- Outer half of a toy robot's flared forearm. It joins the hand to the bent upper arm.
- Datum: centre of the cuff's mouth on the seam. x points to the hand, y up, z away from the seam.
- Hand: 35 mm palm with a 38 mm flange from x = -4.25 to -2.65. A 2.4 mm notch in the flange, at +z, sets its angle.
- Upper arm: 15.6 mm tube, bent to a 30 mm radius towards +y. It enters near x = -50, splayed 4.3° from the seam towards -z, ends at (-26.7, 6.7), and has a cross hole at (-36.7, 1.3), 6.4 mm wide in its outer wall and 6.0 mm in its inner one.
- Inner half: 2.6 mm screws at (-14, ±10) and (-36.7, 1.3); the last one passes a floor whose near face is at z = -9.2. Its edge has a groove 1.2 mm wide and 1.7 mm deep.
- The closed forearm takes a 67 N pull along the arm, and drops from 0.9 m.
- 100,000 a year.

Pull is the main load, so neither joint relies on friction. At the cuff, the end wall and a 1.55 mm rib trap the hand's flange between them, and a 2 mm key sits in its notch. At the elbow, a 5.5 mm boss runs from the outer wall right through the tube's cross hole to z = -9.2. It pins the arm, and its screw draws the two halves onto the tube. A saddle rib about 9 mm beyond the boss gives the tube a second support, so it can't rock in the mouth.

ABS takes the drops, and moulding forms the flare, ribs and bosses together. The wall is 2.2 mm. Parting along the arm's middle lets every inner feature draw towards the seam. A tongue 1 mm thick and 1.5 mm high enters the other half's groove and keeps the seam in line.

The model, in FreeCAD:

```python
"""Right forearm outer."""

import math
import FreeCAD as App
import Part
from FreeCAD import Vector

FAR = 300
SHELL = 2.2  # the housings' wall
DRAFT, CORE_DRAFT = 0.75, 0.55
PLAY = 0.15  # a side, between mouldings
LIP = 1.5
LIP_WALL = 1
PILOT = 2.05
BOSS = 5.5
ARM_BEND_CENTRE, ARM_BEND_R, ARM_R = (32, 22), 30, 7.8
ELBOW_ANGLE, ARM_SPLAY = 31, 4.3
ELBOW_SCREW_ANGLE = 48
SADDLE_ANGLE = 66
FOREARM_L, FOREARM_END, FOREARM_END_TILT = 45.5, -50.3, 17
FOREARM = [(-62, 9.5), (-30, 18.9), (-9, 22.8), (-4, 22.4), (0, 20.6)]  # x, radius
FOREARM_SCREWS = [(-14, 10), (-14, -10)]
PALM_R = 17.5

Y, Z = Vector(0, 1, 0), Vector(0, 0, 1)


def tan(degrees):
    return math.tan(math.radians(degrees))


def polar(radius, degrees, centre=(0, 0)):
    return centre[0] + radius * math.cos(math.radians(degrees)), centre[1] + radius * math.sin(math.radians(degrees))


def location(x, y, angle=0):
    """A place in the seam's plane, turned about z."""
    return App.Placement(Vector(x, y, 0), App.Rotation(Z, angle))


def block(x0, x1, y0, y1, z0, z1, draft=DRAFT):
    """A rib or pocket of those sizes at z0, which grows toward z1."""
    g = (z1 - z0) * tan(draft)
    wedge = Part.makeWedge(x0, z0, -y1, -y1 - g, x0 - g, x1, z1, -y0, -y0 + g, x1 + g)
    return wedge.rotated(Vector(0, 0, 0), Vector(1, 0, 0), 90)


def post(d, z0, z1, at=(0, 0), draft=DRAFT):
    """A boss or hole, d across at z0, which grows toward z1."""
    high = z1 - z0
    return Part.makeCone(d / 2, d / 2 + high * tan(draft), high, Vector(*at, z0))


def pin(d, z0, z1):
    return Part.makeCylinder(d / 2, z1 - z0, Vector(0, 0, z0))


def across(shape):
    """Lays a shape's z along x of a shell, with its seam out of the shell."""
    return shape.rotated(Vector(0, 0, 0), Y, 90)


def above(z):
    """All that lies above a plane at z."""
    return Part.makeBox(2 * FAR, 2 * FAR, FAR, Vector(-FAR, -FAR, z))


def below(z):
    return Part.makeBox(2 * FAR, 2 * FAR, FAR, Vector(-FAR, -FAR, z - FAR))


def half_shell(body, tongue, inside, lip=LIP):
    """One half of a housing, seam down. body(inset) is its form; it has a tongue of that thickness along the seam. Inside features run to the wall."""
    room = body(SHELL).cut(inside).removeSplitter()
    shell = body(0).cut(below(0))
    shell = shell.fuse(body(SHELL - tongue).cut([above(0.5), below(-lip)])).removeSplitter()
    return shell.cut(room).removeSplitter()


def pilot(mouth, end, at=(0, 0), d=PILOT):
    """The cored hole for a tapping screw."""
    return post(d + 0.1, mouth, end, at, -CORE_DRAFT)


def boss(at, mouth, deep=23):
    """A cored boss, from its mouth up into a shell's wall."""
    return post(BOSS, mouth, mouth + 38, at).cut(pilot(mouth, mouth + deep, at))


def arm_tube(radius, end):
    """The bent upper arm, from inside the shoulder to that angle past its lowest point."""
    start = -36
    centre = polar(ARM_BEND_R, start - 90, ARM_BEND_CENTRE)
    section = Part.Face(Part.Wire([Part.makeCircle(radius)]))
    section.Placement = App.Placement(Vector(*centre, 0), App.Rotation(Z, start) * App.Rotation(Y, 90))
    return section.revolve(Vector(*ARM_BEND_CENTRE, 0), Z, end - start)


ELBOW = location(*polar(ARM_BEND_R, ELBOW_ANGLE - 90, ARM_BEND_CENTRE), ELBOW_ANGLE)
CUFF = ELBOW * location(FOREARM_L, 0)
ELBOW_SCREW = tuple((CUFF.inverse() * location(*polar(ARM_BEND_R, ELBOW_SCREW_ANGLE - 90, ARM_BEND_CENTRE))).Base)[:2]  # on the forearm
ELBOW_MEET = ARM_R + 1.4  # where its boss ends, past the forearm's seam

# The forearm on the upper arm, turned outward about the elbow's mouth
SPLAYED = CUFF * location(FOREARM_END, 0) * App.Placement(Vector(0, 0, 0), App.Rotation(Y, -ARM_SPLAY)) * location(-FOREARM_END, 0)


def forearm_form(inset):
    side = Part.BSplineCurve()
    side.interpolate([Vector(x - inset * (x == 0), 0, -(r - 1.03 * inset + 0.5 * inset * (x == 0))) for x, r in FOREARM])
    rest = Part.makePolygon([side.EndPoint, Vector(-inset, 0, 0), Vector(FOREARM[0][0], 0, 0), side.StartPoint])
    profile = Part.Face(Part.Wire([side.toShape()] + rest.Edges))
    forearm = profile.revolve(Vector(0, 0, 0), Vector(1, 0, 0), 360)
    elbow_end = App.Placement(Vector(FOREARM_END + inset, 0, 0), App.Rotation(Z, -FOREARM_END_TILT) * App.Rotation(Y, 90 + DRAFT))
    hand_end = App.Placement(Vector(-inset, 0, 0), App.Rotation(Y, 90 - DRAFT))
    forearm = forearm.cut(below(0).transformed(elbow_end.toMatrix()))
    return forearm.cut(above(-0.05).transformed(hand_end.toMatrix())).removeSplitter()


def forearm_mouths():
    """For the hand and the upper arm."""
    return [across(pin(2 * (PALM_R + PLAY), -3, 5)), arm_tube(ARM_R, ELBOW_ANGLE + 6).transformed(SPLAYED.inverse().toMatrix())]


HAND_FLANGE = (-4.25, -2.65)  # inside the cuff

seam = 0
collar = block(HAND_FLANGE[0] - 1.7, HAND_FLANGE[0] - 0.15, -30, 30, seam, 30, CORE_DRAFT).cut(across(pin(32, -9, 0)))
saddle = block(-0.8, 0.8, -ARM_BEND_R - 28, -ARM_BEND_R + 16, seam, 30, CORE_DRAFT)
saddle = saddle.transformed((CUFF.inverse() * location(*ARM_BEND_CENTRE, SADDLE_ANGLE)).toMatrix())
inside = [collar, saddle.cut(arm_tube(ARM_R, 90).transformed(SPLAYED.inverse().toMatrix()))]
inside += [boss(place, 0) for place in FOREARM_SCREWS] + [block(-5, -1, -1, 1, PALM_R + 0.4, 25)]

half = half_shell(forearm_form, LIP_WALL, inside)
half = half.cut(forearm_mouths()).removeSplitter()
elbow_room = forearm_form(1).fuse(block(-50, -20, -10, 10, -20, 0, 0)).removeSplitter()
half = half.fuse(boss(ELBOW_SCREW, -ELBOW_MEET).common(elbow_room)).removeSplitter()

result = half
Part.show(result)
```
